- Insulates the meter winding of a ring-core current transformer from the line winding wound over it. Test: 3 kV for one minute.
- Datum: the ring's centre, mid-height, with "top" a point on its rim.
- Inner winding: a ring 49.6 mm outside, 26.4 mm bore, 18.6 mm high, corners rounded 1.8 mm.
- Its two ends, in sleeves of 2 mm diameter, rise at the top of the rim. They must be held down along the middle of the rim to 24 degrees either side of the top, and leave there.
- Line winding: lies directly on this part, but keeps off a strip of the rim 14 mm wide and 110 degrees long, centred on the top.
- The bore left must be at least 25 mm.
- Up to 120 °C; 60,000 a year.

A moulded insulating ring would have to be split to go over a closed winding, and the split would be a path for the test voltage. Half-lapped polyester tape, put on by a ring taping machine, closes all round and follows the rounded corners.

The layer is drawn 0.4 mm thick all round, but tape cannot be wound so: its laps crowd together in the bore and lie 49.6 / 26.4 = 1.88 times as thick there as on the rim. With 0.4 mm on the rim, the bore would get 0.75 mm and be left 24.9 mm wide, 0.1 mm too small. The tape must therefore be 0.1 mm thick and half-lapped on the rim, which makes 0.2 mm there and 0.38 mm in the bore. At 3 kV that is 15 kV/mm on the rim, a small part of what polyester film withstands, and the bore left is 25.6 mm.

The same tape holds the two ends. They come up through the layer and lie back on it, and the last laps go over them. These laps go through the bore too: one half-lapped pass adds 0.38 mm on that side, which leaves 25.3 mm. On the rim they make a sheath. It is drawn 2.8 mm wide, with 0.4 mm of tape over the sleeves and at each side, of which the pass fills 0.2 mm. It runs along 48 degrees of rim and is open at both ends for the leads. It stands 2.4 mm above the rest of the tape, which is allowed there because it stays inside the strip that the line winding leaves free.

CAD program (FreeCAD, mm):

```python
"""Barrier. Its last laps cover the secondary's ends, so that the way from one winding to the other is 14 long."""

import FreeCAD as App
import Part
from FreeCAD import Vector

CORE_OD, CORE_ID, CORE_W = 46, 30, 15  # 114 mm2 of steel, 0.77 T at 5 VA
COAT_T = 0.3
SECONDARY_T = 1.5
BARRIER_T = 0.4
LEAD_D = 2
LEAD_ARC = 48
ON_SECONDARY = COAT_T + SECONDARY_T
ON_BARRIER = ON_SECONDARY + BARRIER_T


def wrapped_core(distance):
    """The core grown by a distance from the steel, with round edges."""
    width = CORE_W + 2 * distance
    base = Vector(0, 0, -width / 2)
    ring = Part.makeCylinder(CORE_OD / 2 + distance, width, base)
    ring = ring.cut(Part.makeCylinder(CORE_ID / 2 - distance, width, base))
    return ring.makeFillet(distance, [e for e in ring.Edges if isinstance(e.Curve, Part.Circle)])


def layer(inner, outer):
    """A layer all round the core, between two distances from the steel."""
    return wrapped_core(outer).cut(wrapped_core(inner))


def over_top(inner, outer, width, arc):
    """A band along the top of the ring's rim, between two distances from the steel."""
    base, axis = Vector(0, 0, -width / 2), Vector(0, 0, 1)
    sector = Part.makeCylinder(CORE_OD / 2 + outer, width, base, axis, arc)
    sector = sector.rotated(Vector(0, 0, 0), axis, 90 - arc / 2)
    return sector.cut(Part.makeCylinder(CORE_OD / 2 + inner, width, base))


def lead_outs():
    """The secondary's two ends rise through the barrier and lie back on it."""
    return [over_top(COAT_T, ON_BARRIER + LEAD_D, LEAD_D, LEAD_ARC / 4), over_top(ON_BARRIER, ON_BARRIER + LEAD_D, LEAD_D, LEAD_ARC)]


tape, (rising, lying) = layer(ON_SECONDARY, ON_BARRIER), lead_outs()
last_laps = over_top(ON_BARRIER, ON_BARRIER + LEAD_D + BARRIER_T, LEAD_D + 2 * BARRIER_T, LEAD_ARC)
barrier = tape.cut(rising).fuse(last_laps.cut(lying)).removeSplitter()

result = barrier
Part.show(result)
```
